A breaker's handle turns on a steel yoke whose two legs run just inside two fixed side frames. Each frame needs two identical studs: one is the yoke's pivot, the other stops its leg at the off end.

- Frame: 1.5 mm sheet with a 4.1 mm hole. Its inner face is 18.1 mm from the mechanism's middle.
- Yoke leg: 2 mm thick, from 15.9 to 17.9 mm from the middle. The pivot hole is 6.1 mm, and the stop edge is set for a 6 mm stud.
- Springs: their coils sweep past the pivot and reach 15.5 mm from the middle.
- Outside the frame: 1 mm is free.
- Load: 150 N on the handle's tip, 70 mm from the pivot, puts about 540 N on each pivot stud and 480 N on each stop.
- The stud must not turn or loosen.

The yearly need is 120,000.

With springs on one side and a case wall on the other, no pin can run across the mechanism here. The stud therefore stands out from one frame alone, held by a tail that is spun over.

- **Shoulder:** 6 mm in diameter and 2.2 mm long. It carries the full thickness of the yoke's leg and ends flush with it, 0.4 mm clear of the springs. It needs no head inside, because the opposite frame keeps the yoke in place.
- **Tail:** 4 mm in diameter through the 1.5 mm frame. The step between the diameters seats on the frame and keeps the stud square. At 540 N, acting 1.2 mm from the frame, the tail sees about 103 MPa in bending (648 N mm / 6.3 mm³).
- **Spun head:** 5.5 mm across and 0.8 mm high, inside the 1 mm allowed.

C10C is soft enough to spin over. The steps fall away from one end, so it is headed from 4 mm wire without cutting: the shoulder takes 5 mm of the wire's length, about 1.2 diameters, which one blow can upset. It is zinc plated.

The model, in CadQuery:

```python
"""Stud."""

import cadquery as cq

TAIL_D = 4
STUD_D = 6
FRAME_T = 1.5
YOKE_X = 15.9
FRAME_X = 18.1


def stepped(start, *steps):
    """A round piece along z, from its steps (diameter, length)."""
    piece = cq.Workplane("XY")
    for diameter, length in steps:
        step = cq.Workplane("XY", origin=(0, 0, start)).circle(diameter / 2).extrude(length)
        piece = piece.add(step) if piece.size() == 0 else piece.union(step)
        start += length
    return piece


def tail(sheet, riveted):
    """A pin's end through a sheet, before or after it is spun over."""
    return [(TAIL_D, sheet), (5.5, 0.8)] if riveted else [(TAIL_D, sheet + 1.5)]


riveted = True

result = stepped(YOKE_X, (STUD_D, FRAME_X - YOKE_X), *tail(FRAME_T, riveted))
```
